In a robot's base a deck has a service window, 160 x 236 mm about its centre. This part closes the window and carries a navigation computer of 0.65 kg and a controller board, which should lift out together. From the window's centre, y to the rear: the deck has M4 threads at (±86, -146) and (±80, 128), and 10 mm reliefs at (±72, -140). The computer is held from above by M4 screws at (±72, -140) and (±72, -60), the board by M3 at (±65, 34) and (±65, 114), 8 mm up. Frame feet stand 190 mm apart on either side, and the free length runs from y -158 to 137. 1,000 a year.

Because both units must come out in one lift, they are fixed to this plate and only the plate is fixed to the deck, with four M4 screws from above through 4.5 mm holes.

The blank is 186 x 292 mm, laser-cut from 3 mm 5052 aluminium. It leaves 2 mm to each frame foot and overlaps the window by 13 mm at the sides, 38 mm in front and 18 mm behind.

The computer's screws go into pressed-in M4 nuts in 5.4 mm holes, so nobody has to hold a nut underneath. The front two nuts would foul the deck, but they drop into its reliefs, and the rear two hang in the window. Four 4.2 mm holes take pressed-in M3 standoffs for the board.

The part in FreeCAD (millimetres):

```python
"""Computer plate."""

import FreeCAD as App
import Part
from FreeCAD import Vector

CLEAR = {3: 3.4, 4: 4.5, 5: 5.5, 6: 6.6, 8: 9}  # clearance holes
CLINCH_HOLE = {3: 4.2, 4: 5.4, 6: 8.7}  # M3 standoffs, M4 and M6 nuts
DECK_T = 3
LID_W = 186
LID_Y = (-156, 136)
LID_SCREWS = [(-86, -146), (86, -146), (-80, 128), (80, 128)]
COMPUTER_Y = -100
COMPUTER_PITCH = (144, 80)
BOARD_EDGE = 5
CONTROLLER = (140, 90)
CHASSIS_CONTROLLER_Y = 74


def grid(across, along):
    return [(x * across / 2, y * along / 2) for x in (-1, 1) for y in (-1, 1)]


def drills(places, d):
    """Cylinders of one diameter at the given places."""
    return [Part.makeCylinder(d / 2, DECK_T + 2, Vector(p[0], p[1], -1)) for p in places]


def shifted(places, x=0, y=0):
    return [(p[0] + x, p[1] + y) for p in places]


def board_holes(size):
    return grid(size[0] - 2 * BOARD_EDGE, size[1] - 2 * BOARD_EDGE)


COMPUTER_SCREWS = shifted(grid(*COMPUTER_PITCH), y=COMPUTER_Y)
CHASSIS_CONTROLLER_SCREWS = shifted(board_holes(CONTROLLER), y=CHASSIS_CONTROLLER_Y)

plate = Part.makeBox(LID_W, LID_Y[1] - LID_Y[0], DECK_T, Vector(-LID_W / 2, LID_Y[0], 0))
corners = [e for e in plate.Edges if abs(e.BoundBox.ZLength - DECK_T) < 0.01]
plate = plate.makeFillet(6, corners)

for places, d in ((LID_SCREWS, CLEAR[4]), (COMPUTER_SCREWS, CLINCH_HOLE[4]), (CHASSIS_CONTROLLER_SCREWS, CLINCH_HOLE[3])):
    plate = plate.cut(drills(places, d))

result = plate
Part.show(result)
```
